- Joins a ring magnet to a motor shaft and closes the magnet's flux inside the ring.
- Datum: front end face, depths rearward.
- Shaft: 6.51 mm knurled seat, pressed in from the front end; a 7.8 mm collar stops the front face.
- Magnet: twelve poles, bore 19.0 mm, 8 mm long, its front end at 0. It is glued on with a 0.05 mm gap all round. Sensors read the field at its rear end.
- Rear bearing: starts at 10 mm.
- Torque 0.05 N m; speed up to 3,900 rpm, both ways.
- The finished rotor is balanced by adding putty in two planes.
- 500,000 pieces a year.

A steel ring with the same profile at both ends, at half a million a year, suits pressing and sintering. Turning it from bar would make chips of the bore and both grooves.

The outside is 18.9 mm, which leaves the glue its 0.05 mm. The length is 8 mm, flush with the magnet, so the field at the sensors' end keeps one sign across the ring's wall.

The bore is 6.5 mm, 0.01 mm under the shaft's seat. At 0.05 N m the press fit must hold 15 N at that radius. The end face inside the groove stays flat to meet the shaft's collar.

A groove 1.5 mm deep in each end, between R5.2 and R7.8, takes the putty. Its walls slope by 10 degrees to free the punches. Outside it 1.65 mm of steel remains behind the magnet. Small flats beside the edge chamfers spare the punches a sharp edge.

The part in OpenSCAD (millimetres):

```openscad
// Rotor core.

$fn = 96;

LEAD_IN = 0.3;
STATOR_BORE = 23;
AIR_GAP = 0.4;
MAGNET_T = 1.6;
MAGNET_H = 8;
GLUE_GAP = 0.05;
MAGNET_D = STATOR_BORE - 2 * AIR_GAP;
CORE_D = MAGNET_D - 2 * (MAGNET_T + GLUE_GAP);
CORE_BORE = 6.5;
CORE_H = MAGNET_H;  // flush, so that the field at the magnet's end keeps one sign across the wall
TRIM_RADII = [5.2, 7.8];  // a groove in each end takes the balancing putty
TRIM_DEPTH = 1.5;
TRIM_DRAFT = 10;

function lean(height, angle) = height * tan(angle);

// Half section of the core, as (radius, z) points, before the grooves.
module core_blank() {
    r = CORE_D / 2;
    land = 0.15;
    end = [
        [CORE_BORE / 2, LEAD_IN],
        [CORE_BORE / 2 + land, LEAD_IN],
        [CORE_BORE / 2 + land + lean(LEAD_IN, 30), 0],
        [r - land - LEAD_IN, 0],
        [r - land, LEAD_IN],
        [r, LEAD_IN]
    ];
    polygon(concat(end, [for (i = [len(end) - 1 : -1 : 0]) [end[i][0], CORE_H - end[i][1]]]));
}

// Section of the groove in the lower end, with a rounded floor.
module trim_groove() {
    over = 1;  // runs out past the end face, along the draft
    slope = lean(TRIM_DEPTH, TRIM_DRAFT);
    flare = lean(over, TRIM_DRAFT);
    offset(r = LEAD_IN) offset(delta = -LEAD_IN)
        polygon([
            [TRIM_RADII[0] - flare, -over],
            [TRIM_RADII[1] + flare, -over],
            [TRIM_RADII[1] - slope, TRIM_DEPTH],
            [TRIM_RADII[0] + slope, TRIM_DEPTH]
        ]);
}

module core() {
    rotate_extrude()
        difference() {
            core_blank();
            trim_groove();
            translate([0, CORE_H]) mirror([0, 1]) trim_groove();
        }
}

core();
```
